Users bolt equipment of up to 100 kg to a robot's deck with M8 screws, and remove it often. The deck is 8 mm 6061-T6 aluminium, too soft for threads that see such use. Design the threaded fixing that sits in it, flush with the top so that flat loads can lie there. Below the deck lies a 6 mm carrier plate with a 22 mm hole round each fixing, save one in six, which lies over a larger window. A user may tighten the screw to 16 kN, which pulls the fixing upward. It must not turn or fall out when no screw is in it. The robots need 900 a year.

Pull is the main load, so I put a flange under the deck and let the aluminium bear it. The body is 17.05 mm in a 17 mm reamed hole, a press fit that holds the insert when it is empty and resists turning. The flange is 21 mm across, inside the carrier's 22 mm hole, and 4 mm thick, within the carrier's 6. Under it 16 kN spreads over 119 mm², or 134 MPa, and 6061-T6 yields at about 240. The M8 thread runs through all 12 mm, one and a half diameters. The upper end is chamfered to start the pressing and finishes flush. The insert is turned from free-cutting 11SMnPb30 bar, which taps cleanly, and blackened.

CAD program (build123d, mm):

```python
"""Deck insert. Takes an M8 payload screw."""

from build123d import *

DECK_T = 8
INSERT_D, INSERT_FLANGE, INSERT_FLANGE_T, INSERT_PRESS = 17, 21, 4, 0.05
LEAD_IN = 0.5


def turned(points):
    """The half section through (diameter, z) points, to be revolved about z."""
    return Face(Wire.make_polygon([(d / 2, 0, z) for d, z in points]))


INSERT_SECTION = [(8, -INSERT_FLANGE_T), (INSERT_FLANGE, -INSERT_FLANGE_T), (INSERT_FLANGE, 0), (INSERT_D + INSERT_PRESS, 0), (INSERT_D + INSERT_PRESS, DECK_T - LEAD_IN), (INSERT_D - 2 * LEAD_IN, DECK_T), (8, DECK_T)]

with BuildPart() as insert:
    revolve(turned(INSERT_SECTION), Axis.Z)

result = insert.part
```
